Behind a small motor, one piece must hold an encoder board with its sensor within 0.25 mm of the shaft's axis, grip two cables, and keep their wires off an 8 mm hub that spins up to 8.3 mm behind the rear cap. From the cap's face and its 11 mm centre bore, M2.5 threads lie at ±(13.14, 8.21) and at (±9.4, 14.6) mm; the board lies at 10.5 mm, with 2.9 mm screw holes over the first pair, 1.55 mm locating holes at ±(10.18, 6.36) mm, and a sensor reaching down to 9.3 mm. The 5.5 mm cables enter from +y at x = ±3.5 mm, with their axes at 5.5 mm, where a second clamp half comes down over the other pair of threads, and each jacket is to be squeezed to 4.6 mm; 8,000 a year.

Everything that places the sensor is in one moulding. A 10.93 mm pilot, 1.4 mm deep, centres it in the cap's bore. Two posts 10.5 mm high carry the board, and a 1.5 mm peg beside each locates it, because the 2.9 mm screw holes are too loose to do so. The posts are hollow, so the board's screws run through them into the cap.

A tube round the hub, 9 mm in bore and 8.8 mm high, keeps the wires away. It ends 0.5 mm past the hub's end and 0.5 mm below the sensor. With a tube of 7.5 mm, the hub's last 0.8 mm would spin above the rim, where a slack wire could get over and rub on it.

The lower clamp jaw rises to the cables' axes at 5.5 mm. Two notched ribs for each cable, 1.5 mm thick, bite 0.45 mm into the jacket. The other half seats on the jaw's flat top, so the screws can't crush the cable further.

Glass-filled PA6 keeps posts and pegs stiff. The walls that stand up from the cap have 0.6 degrees of draft, and the mould parts on the seating face.

The part in build123d (millimetres):

```python
"""Encoder mount. z = 0 seats on the rear cap, with the pilot in its bore. Two pegged posts centre the board on the shaft,
a tube guards the hub, and the clamp's lower jaw takes the cables."""

from math import cos, radians, sin
from build123d import *

MOULDED_FIT = 0.07
LEAD_IN = 0.3
M25_CLEAR = 2.9
BOARD_PEG_D = 1.5
BOARD_PEG_H = 1.8
MOUNT_PILOT_D = 11
MOUNT_PILOT_H = 1.4
MOUNT_T = 1.5
MOUNT_DRAFT = 0.6
GUARD_D, GUARD_BORE, GUARD_H = 11.6, 9, 8.8  # the tube that keeps the cores off the hub; it ends 0.5 past the hub and 0.5 below the sensor
POST_D, POST_H, POST_R, POST_ANGLE, POST_RIB, POST_PEG_R = 5.6, 10.5, 15.5, 32, 2.4, 12
SCALLOP_R = 0.5
CABLE_D, CABLE_X = 5.5, 3.5
CABLE_H = 5.5
CLAMP_Y = 14.6
CLAMP_W = 5.4
CLAMP_SCREW_X = 9.4
CLAMP_RIB = 1.5
CLAMP_GAP, CLAMP_NOTCH_D = 4.6, 5.8  # two pairs of ribs bite 0.45 into each side of a jacket, which swells between them
UP = (Align.CENTER, Align.CENTER, Align.MIN)
DOWN = (Align.CENTER, Align.CENTER, Align.MAX)


def polar(radius, angle):
    return radius * cos(radians(angle)), radius * sin(radians(angle))


def rims(part, *where):
    """The round edges about the axis at each (diameter, height)."""
    circles = part.edges().filter_by(GeomType.CIRCLE)
    return [e for e in circles if any(abs(2 * e.radius - d) < 1e-3 and (e.arc_center - Vector(0, 0, z)).length < 1e-3 for d, z in where)]


POSTS = [polar(side * POST_R, POST_ANGLE) for side in (1, -1)]
POST_PEGS = [polar(side * POST_PEG_R, POST_ANGLE) for side in (1, -1)]
CLAMP_SCREWS = [(side * CLAMP_SCREW_X, CLAMP_Y) for side in (1, -1)]


def board_peg():
    with BuildPart() as peg:
        Cylinder(BOARD_PEG_D / 2, BOARD_PEG_H, align=UP)
        chamfer(rims(peg, (BOARD_PEG_D, BOARD_PEG_H)), LEAD_IN)
    return peg.part


def clamp_jaw(height):
    """The block of either jaw of the cable clamp, on z = 0."""
    with BuildPart() as jaw:
        with BuildSketch():
            with Locations((0, CLAMP_Y)):
                SlotCenterToCenter(2 * CLAMP_SCREW_X, CLAMP_W)
        extrude(amount=height, taper=MOUNT_DRAFT)
    return jaw.part


def clamp_hollow(depth):
    """What leaves a jaw with two notched ribs for each cable; z = 0 is where the jaws meet, and the jaw lies above it."""
    with BuildPart() as hollow:
        with BuildSketch():
            with Locations((0, CLAMP_Y)):
                RectangleRounded(2 * CABLE_X + CLAMP_NOTCH_D + 2 * LEAD_IN, CLAMP_W - 2 * CLAMP_RIB, SCALLOP_R)
        extrude(amount=depth, taper=MOUNT_DRAFT)
        with Locations([Location((side * CABLE_X, CLAMP_Y, (CLAMP_GAP - CLAMP_NOTCH_D) / 2), (90, 0, 0)) for side in (1, -1)]):
            Cylinder(CLAMP_NOTCH_D / 2, CLAMP_W)
    return hollow.part


def cored_hole(d, top, bottom=0):
    """A moulded hole that is d wide at its top and opens downward."""
    with BuildPart() as hole:
        with BuildSketch(Plane.XY.offset(top)):
            Circle(d / 2)
        extrude(amount=bottom - top, taper=-MOUNT_DRAFT)
    return hole.part


pilot = MOUNT_PILOT_D - MOULDED_FIT
with BuildPart() as mount:
    with BuildSketch():
        Circle(GUARD_D / 2 + MOUNT_T)
        SlotCenterToCenter(2 * POST_R, POST_D - MOUNT_T, rotation=POST_ANGLE)
        Rectangle(2 * CABLE_X + CABLE_D, CLAMP_Y, align=(Align.CENTER, Align.MIN))
    extrude(amount=MOUNT_T, taper=MOUNT_DRAFT)
    with BuildSketch():
        Circle(GUARD_D / 2)
    extrude(amount=GUARD_H, taper=MOUNT_DRAFT)
    with BuildSketch():
        with Locations(POSTS):
            Circle(POST_D / 2)
    extrude(amount=POST_H, taper=MOUNT_DRAFT)
    with BuildSketch():
        with PolarLocations((POST_R + POST_PEG_R) / 2, 2, POST_ANGLE):
            SlotCenterToCenter(POST_R - POST_PEG_R, POST_RIB)
    extrude(amount=POST_H, taper=MOUNT_DRAFT)
    with Locations([(x, y, POST_H) for x, y in POST_PEGS]):
        add(board_peg())
    add(clamp_jaw(CABLE_H))
    add(clamp_hollow(CABLE_H - MOUNT_T).moved(Location((0, 0, CABLE_H), (0, 180, 0))), mode=Mode.SUBTRACT)
    Cylinder(pilot / 2, MOUNT_PILOT_H, align=DOWN)
    chamfer(rims(mount, (pilot, -MOUNT_PILOT_H)), LEAD_IN)
    add(cored_hole(GUARD_BORE, GUARD_H, -MOUNT_PILOT_H), mode=Mode.SUBTRACT)
    for places, height in ((POSTS, POST_H), (CLAMP_SCREWS, CABLE_H)):
        with Locations(places):
            add(cored_hole(M25_CLEAR, height), mode=Mode.SUBTRACT)

result = mount.part
```
